The rear of a robot's pedestal has a hatch, and its door is to carry and cool the motor amplifiers. Heights count from the table, widths from the middle, depths from the pedestal's rear face.

The hatch is 128 mm wide, from 24 to 398 mm up, in a frame 10 mm thick. An M6 thread lies above it at 412 mm; the pedestal ends at 436 mm. The door should stand on the sill, so that one screw can hold it, and come off by lifting.

Inside go three boards 122 mm wide, between 72 and 384 mm up, with fixings at ±57 mm; a fourth stands on the lower two. Four inverter modules (M3, 39.5 mm apart) need a flat, cool face at 265, 298, 331 and 364 mm, centred 3 mm left of the middle as seen from behind. A connector panel, 106 × 72 mm, sits at 103 mm, and a mains inlet with a 33 × 25 mm body at 54 mm, 38 mm to the right. A rectifier on one M5 screw also needs the cool face, at 52.5 mm and 46 mm to the left. Four M4 earth screws go inside and one outside. Heat is about 60 W, in still air. 600 a year.

Door, heat sink and board carrier can be one casting, which saves a thermal joint. It is sand cast in A356 with its fins down; the inner face, pad, window, inlet opening and threads are milled.

The plate is 8 mm thick and 148 mm wide, so it overlaps the hatch by 10 mm a side. Six fins, 28 mm apart, stand upright for rising air and reach 51 mm from the pedestal. The outer two run nearly the full height. The inner four start at 165 mm, above the connectors, and lie behind the modules. Together they offer about 0.15 m²; at 8 W/m²K they shed 60 W with a rise of 50 K, to be tested. In a room at 25 °C that puts the fins at 75 °C, which burns a hand that grips them to lift the door. So a hot-surface label (ISO 7010 W017), 60 × 24 mm, is stuck on the outside at 150 mm, between the window and the inner fins, where whoever unplugs the connectors sees it. Its adhesive suits rough castings and 100 °C. It says to switch off and wait two hours before lifting: the casting's 2.3 kg store 2.2 kJ/K and shed 1.2 W/K, so the rise falls to 19 K in half an hour and to 7 K in an hour. At half that cooling it would start at 100 K and still be 37 K after an hour, but 14 K after two: the fins are then at 39 °C, below the 48 °C from which metal burns skin in ten minutes.

A pad 70 mm wide projects 11 mm inward and rests on the sill, which lines up the top screw. Threads on its end hold a hook plate. Two reamed holes take 6 mm pins that meet the hatch's top edge after 10 mm of lift, before the boards do.

The part in CadQuery (millimetres):

```python
"""Amplifier chassis: x across from the middle, y up from the table, z outward from the pedestal's rear face.

Only CHASSIS_TAP is given in the pedestal's own axes, where z is up. UP has its name from there too: on this part it points outward.
"""

import cadquery as cq


class Holes:
    """Like holes: their mouths, the way in, and the diameter and depth of bore or thread."""

    def __init__(self, at, way, d, depth, kind="drill", through=True):
        self.at = at
        self.way = way
        self.d = d
        self.depth = depth
        self.kind = kind  # drill, ream or tap
        self.through = through


UP = (0, 0, 1)
FORE = (-1, 0, 0)
PITCH = {3: 0.5, 4: 0.7, 5: 0.8, 6: 1, 8: 1.25, 12: 1.75}  # ISO 261 coarse
CLEAR = {3: 3.4, 4: 4.5, 5: 5.5, 6: 6.6, 8: 9}  # ISO 273 medium
DRAFT = 1.5
BASE_REAR = 183
BLEND_R = 5
EDGE_R = 3
BASE_FRAME = 10
HATCH_Z = 24
HATCH_TOP = 398
CHASSIS_TAP = Holes([(BASE_REAR, 0, 412)], FORE, 6, BASE_FRAME, "tap")
CHASSIS_HALF, CHASSIS_BOTTOM, CHASSIS_SHOULDER, CHASSIS_TOP, CHASSIS_NECK, CHASSIS_T = 74, 5, 402, 431, 50, 8
FIN_TIP, FIN_PITCH, FIN_T, FIN_LAND, FIN_DROP, FIN_START = 51, 28, 6.5, 22, 32, 165  # the hot-surface label lies between the window and the inner fins
WINDOW = (100, 56, 6)
WINDOW_Y = 103
HOOK_W = 70
HOOK_H = 14
HOOK_PLAY = 1
LIFT, LIFT_PIN = 10, 6  # lifted this far off its hook, the chassis stops on two pins under the lintel, with its boards clear
BOARD_HOLE_X = 57
BOARDS = {"interface": (72, 68), "servo": (144, 80), "power": (228, 156), "supply": (72, 122)}  # lower edge and height; the last stands over the first two
MODULES = {axis: (-3, 265 + 33 * row) for axis, row in ((1, 1), (2, 2), (3, 3), (4, 0))}  # inverter modules by axis
MODULE_SCREWS = 39.5
INLET_AT = (38, 54)
INLET_CUT = (33.5, 25.5, 4)
INLET_SCREWS = 42
RECTIFIER_AT = (-46, 52.5)


def board_holes(name):
    """From the middle of the board's lower edge."""
    low, high = BOARDS[name]
    return [(side * BOARD_HOLE_X, y) for y in [5, high - 5] + [sum(BOARDS["supply"]) - 5 - low] * (name == "servo") for side in (-1, 1)]


def board_taps(*names):
    return Holes([(x, BOARDS[name][0] + y, 0) for name in names for x, y in board_holes(name)], UP, 3, CHASSIS_T, "tap")


BOARD_TAPS = board_taps("interface", "servo", "power")
MODULE_TAPS = Holes([(x + side * MODULE_SCREWS / 2, y, 0) for x, y in MODULES.values() for side in (-1, 1)], UP, 3, 5.5, "tap", False)
PANEL_TAPS = Holes([(x, WINDOW_Y + side * 32, 0) for x in (-22, 22) for side in (-1, 1)], UP, 3, CHASSIS_T, "tap")
INLET_TAPS = Holes([(INLET_AT[0] + side * INLET_SCREWS / 2, INLET_AT[1], 0) for side in (-1, 1)], UP, 3, CHASSIS_T, "tap")
RECTIFIER_TAP = Holes([(*RECTIFIER_AT, 0)], UP, 5, CHASSIS_T, "tap")
CHASSIS_EARTH = Holes([(x, 44, 0) for x in (-21, -11, 9, -1)], UP, 4, CHASSIS_T, "tap")
STUD_TAP = Holes([(-55, 30, 0)], UP, 4, CHASSIS_T, "tap")
LIFT_PINS = Holes([(x, HATCH_TOP - LIFT - LIFT_PIN / 2, 0) for x in (-49, 49)], UP, LIFT_PIN, CHASSIS_T, "ream")
CHASSIS_HOLE = Holes([(0, CHASSIS_TAP.at[0][2], 0)], UP, CLEAR[6], CHASSIS_T)
HOOK_TAPS = Holes([(x, HATCH_Z + HOOK_H / 2, -BASE_FRAME - HOOK_PLAY) for x in (-24, 24)], UP, 4, 9, "tap", False)


def bores(holes, d, depth):
    way = cq.Vector(*holes.way)
    return cq.Workplane(obj=cq.Compound.makeCompound([cq.Solid.makeCylinder(d / 2, depth + 1, cq.Vector(*p) - way, way) for p in holes.at]))


def drill(body, *sets):
    """Cuts holes into the body. A blind thread is drilled three pitches deeper."""
    for holes in sets:
        body = body.cut(bores(holes, holes.d, holes.depth))
        if holes.kind == "tap" and not holes.through:
            pitch = PITCH[holes.d]
            body = body.cut(bores(holes, holes.d - pitch, holes.depth + 3 * pitch))
    return body


def both_sides(points):
    return [(x, -y) for x, y in points] + [(x, y) for x, y in points[::-1] if y]


def fin(x, low, high):
    blade = (
        cq.Workplane("XY", origin=(x, (low + high) / 2, CHASSIS_T - 1))
        .slot2D(high - low, FIN_T, 90)
        .extrude(FIN_TIP, taper=DRAFT)
    )
    points = [(low - 1, 0), (high + 1, 0), (high + 1, FIN_LAND), (high - FIN_DROP, FIN_TIP), (low + FIN_DROP / 2, FIN_TIP), (low - 1, FIN_LAND)]
    side = cq.Sketch().polygon([*points, points[0]]).vertices(">Y").fillet(2 * BLEND_R).reset()
    return blade.intersect(cq.Workplane("YZ").placeSketch(side).extrude(CHASSIS_HALF + 5, both=True))


def chassis_plan():
    points = [(-x, y) for y, x in both_sides([(CHASSIS_BOTTOM, CHASSIS_HALF), (CHASSIS_SHOULDER, CHASSIS_HALF), (CHASSIS_SHOULDER, CHASSIS_NECK), (CHASSIS_TOP, CHASSIS_NECK)])]
    return cq.Sketch().polygon([*points, points[0]]).vertices().fillet(EDGE_R).reset()


def rounded(size, x, y, height):
    width, length, r = size
    return cq.Workplane("XY", origin=(x, y, 0)).rect(width, length).extrude(height).edges("|Z").fillet(r)


def chassis_skin():
    skin = cq.Workplane("XY").placeSketch(chassis_plan()).extrude(CHASSIS_T, taper=DRAFT)
    for k in (-2.5, -1.5, -0.5, 0.5, 1.5, 2.5):
        skin = skin.union(fin(k * FIN_PITCH, *((CHASSIS_BOTTOM + 2, CHASSIS_SHOULDER - 2) if abs(k) > 2 else (FIN_START, CHASSIS_TOP - 1))))
    return skin


def hook_pad():
    """Stands on the sill, which brings the top screw in line with its thread."""
    return rounded((HOOK_W, HOOK_H, EDGE_R), 0, HATCH_Z + HOOK_H / 2, -BASE_FRAME - HOOK_PLAY)


chassis = (
    chassis_skin()
    .union(hook_pad())
    .cut(rounded(WINDOW, 0, WINDOW_Y, CHASSIS_T))
    .cut(rounded(INLET_CUT, *INLET_AT, CHASSIS_T))
)
chassis = drill(chassis, BOARD_TAPS, MODULE_TAPS, PANEL_TAPS, INLET_TAPS, RECTIFIER_TAP, CHASSIS_EARTH, STUD_TAP, LIFT_PINS, CHASSIS_HOLE, HOOK_TAPS)

result = chassis
```
